- This part closes the top of a pellet hopper. Air blows pellets in through it and leaves through a filter.
- The hopper is a tube 126 mm across outside and 122 inside. Its axis is the datum.
- Pellets come in by an upright tube, 25 outside and 22 inside, 32 left of the axis. The hose cuff on it is 36 across.
- Air leaves by an upright tube, 38 outside and 35 inside, 32 right of the axis. The filter on it is 60 across.
- A level sensor M18 x 1 must be held upright, reaching 40 into the hopper, out of the falling pellets. Its lock nut is 24 across flats.
- The pressure inside is up to 0.1 bar. The pellets are dry and must stay free of rust.
- Needed: 20 a year.

Three things have to share a disc of 125, and the sensor's place is the only free one.

I put it 40 in front of the axis and 10 to the left. There its side is 25 from the stream of pellets, so they neither wear it nor trip it early. Its nut clears hose cuff and filter by about 14 each.

The lid is laser-cut from 3 mm stainless 304. That gives the M18 x 1 thread three full turns, and the nut locks it. The air lifts the lid with only 0.01 x π/4 x 122² = 117 N.

At 125 across it rests on the hopper's wall but stays 0.5 inside its outer edge, a small step for the weld.

The holes for pellets and air are 22 and 35, the bores of their tubes. The tubes therefore stand on the lid and are welded round, without an inner ledge.

The model, in CadQuery:

```python
"""Receiver lid."""

import cadquery as cq

PELLET_BORE = 25
STOUT = 3
RECEIVER_D = 126
LEVEL_AT = (-10, -40)
LEVEL_D = 18

LID_PORT_X = 32
LID_PORT_D = 38

result = (
    cq.Workplane("XY")
    .circle((RECEIVER_D - 1) / 2)
    .extrude(STOUT)
    .cut(cq.Workplane("XY").center(-LID_PORT_X, 0).circle((PELLET_BORE - 3) / 2).extrude(STOUT))
    .cut(cq.Workplane("XY").center(LID_PORT_X, 0).circle((LID_PORT_D - 3) / 2).extrude(STOUT))
    .cut(cq.Workplane("XY").center(*LEVEL_AT).circle(LEVEL_D / 2).extrude(STOUT))
)
```
